A flexible neck joins a drain camera's head to its push rod, and a part at each end of the neck, 400 a year, makes the joint. On one side it slides over a spigot, 24 mm across and 16 mm long, with a 30 mm shoulder and three M3 threads 12 mm from it. A socket stands 3 mm out of the spigot, and its 10 mm plug has to pass through. On the other side is a right-hand spring of 3.5 mm hard-drawn wire, 29.7 mm outside, 22.7 mm inside and 3.6 mm in pitch, whose diameter may vary by 0.25 mm. A 2 mm wire rope with a swaged stop, 4 x 5 mm, runs 8.7 mm off the axis and may pull 1.2 kN when the head jams. Sewage surrounds it all, and a 32 mm throat has to let it through.

Welding would soften the hard-drawn wire, so the spring is screwed on. The ferrule is turned from 316, with a nose 16 mm long that carries about three turns of right-hand groove at the spring's own pitch. The groove's floor is 23.08 mm across, 0.38 mm more than the spring's bore, so a spring 0.25 mm too wide still grips. Turning it back winds the wire tighter.

The other end is a plain socket, 24.1 mm across and 22 mm deep. That is 6 mm deeper than the spigot, which leaves room for connector and rope stop. Three countersunk screws hold it. The outside is 30 mm, flush with the shoulder and clear of the throat.

A 12 mm way passes the plug. The rope has its own 2.2 mm hole beside it, flared at the nose so the edge doesn't cut the coat. At 1.2 kN the stop presses on 8.8 mm² with 137 MPa. The rope pulls 8.7 mm off the axis and in line with one screw, so the three don't share evenly: that one carries up to 980 N, which is 195 MPa in shear, and the other two 110 N each. Stainless screws of class 70 yield at about 260 MPa in shear, and hold that.

The model, in build123d:

```python
"""Ferrule."""

import math
from build123d import *

def tan(degrees):
    return math.tan(math.radians(degrees))


def radial(angle, r, z):
    """A place on a round piece, with its z pointing outward."""
    return Rot(0, 0, angle) * Location((r, 0, z), (0, 90, 0))


COLLAR_D = 30
SPIGOT_D = 24
SPIGOT_SCREWS_AT = 12
SPIGOT_SCREWS = (90, 210, 330)
SCREW_SUNK, SCREW_HOLE, SCREW_HEAD = 0.4, 3.4, 6.72  # ISO 10642 M3
SPIGOT_MOUTH = [(SPIGOT_D + 0.7, 0), (SPIGOT_D + 0.1, 0.3)]
NECK_D = 29.7
NECK_WIRE = 3.5
NECK_PITCH = 3.6
NECK_GRIP = 0.38
NECK_BORE = NECK_D - 2 * NECK_WIRE
NOSE_ROOT, NOSE_CREST, NOSE_GROOVE, NOSE_RELIEF_D, NOSE_RELIEF = NECK_BORE + NECK_GRIP, 24.8, 2.25, 22.8, 1.5 * NECK_PITCH  # the groove has a flat floor, and flanks 60 degrees apart
FERRULE_L, FERRULE_NOSE, FERRULE_ROOM, FERRULE_WAY = 25, 16, 22, 12
ROPE_R = 8.7
ROPE_HOLE = 2.2
ROPE_MOUTH = 4
FERRULE_END = FERRULE_L + FERRULE_NOSE
FERRULE_SKIN = [(COLLAR_D - 0.6, 0), (COLLAR_D, 0.3), (COLLAR_D, FERRULE_L), (NOSE_CREST, FERRULE_L), (NOSE_CREST, FERRULE_END - 0.8), (NOSE_CREST - 1.6, FERRULE_END)]
FERRULE_RELIEF = (NOSE_RELIEF_D, FERRULE_L, FERRULE_L + NOSE_RELIEF)
FERRULE_BORE = [*SPIGOT_MOUTH, (SPIGOT_D + 0.1, FERRULE_ROOM), (FERRULE_WAY, FERRULE_ROOM), (FERRULE_WAY, FERRULE_END)]


def half_section(skin, bore=None, grooves=(), recesses=()):
    """Half of a turned piece's section, on the XZ plane: grooves are cut in the skin, recesses in the bore."""
    bore = bore or [(0, skin[0][1]), (0, skin[-1][1])]
    outside = max(d for d, _ in skin) + 2
    with BuildSketch(Plane.XZ) as section:
        with BuildLine():
            Polyline(*[(d / 2, z) for d, z in [*skin, *bore[::-1]]], close=True)
        make_face()
        for inner, outer, start, end in [*[(d, outside, a, b) for d, a, b in grooves], *[(0, d, a, b) for d, a, b in recesses]]:
            with Locations((inner / 2, start)):
                Rectangle((outer - inner) / 2, end - start, align=(Align.MIN, Align.MIN), mode=Mode.SUBTRACT)
    return section.sketch


def sleeve(d, bore, length):
    with BuildPart() as ring:
        with BuildSketch():
            Circle(d / 2)
            if bore:
                Circle(bore / 2, mode=Mode.SUBTRACT)
        extrude(amount=length)
    return ring.part


def over_spigot(skin, bore, grooves=()):
    """A sleeve with three countersunk holes for a spigot's screws."""
    with BuildPart() as piece:
        revolve(half_section(skin, bore, grooves), Axis.Z)
        with Locations(*[radial(angle, COLLAR_D / 2, SPIGOT_SCREWS_AT) for angle in SPIGOT_SCREWS]):
            CounterSinkHole(SCREW_HOLE / 2, SCREW_HEAD / 2 + SCREW_SUNK, 5, 90)
    return piece.part


def neck_turn(inner, outer):
    """One right-hand turn at the neck's pitch, of a trapezium between two (diameter, width)."""
    with BuildPart() as turn:
        with BuildSketch(Plane.XZ):
            Polygon(*[(d / 2, side * width / 2) for (d, width), side in ((inner, -1), (outer, -1), (outer, 1), (inner, 1))], align=None)
        with BuildLine():
            Helix(NECK_PITCH, NECK_PITCH, NOSE_ROOT / 2)
        sweep(is_frenet=True)
    return turn.part


def groove_width(d):
    return NOSE_GROOVE + (d - NOSE_ROOT) * tan(30)


groove = neck_turn(*[(d, groove_width(d)) for d in (NOSE_RELIEF_D + 0.1, NOSE_CREST + 0.2)])
with BuildPart() as ferrule:
    add(over_spigot(FERRULE_SKIN, FERRULE_BORE, [FERRULE_RELIEF]))
    for k in range(1, math.ceil(FERRULE_NOSE / NECK_PITCH)):
        add(Pos(0, 0, FERRULE_L + k * NECK_PITCH) * groove, mode=Mode.SUBTRACT)
    add(Pos(0, 0, FERRULE_RELIEF[2]) * sleeve(NOSE_ROOT, FERRULE_WAY, FERRULE_NOSE - NOSE_RELIEF))  # the groove's floor
    with Locations((0, ROPE_R, FERRULE_END)):  # the safety rope's stop lies behind this hole
        CounterSinkHole(ROPE_HOLE / 2, ROPE_MOUTH / 2, FERRULE_END - FERRULE_ROOM, 90)

result = ferrule.part
```
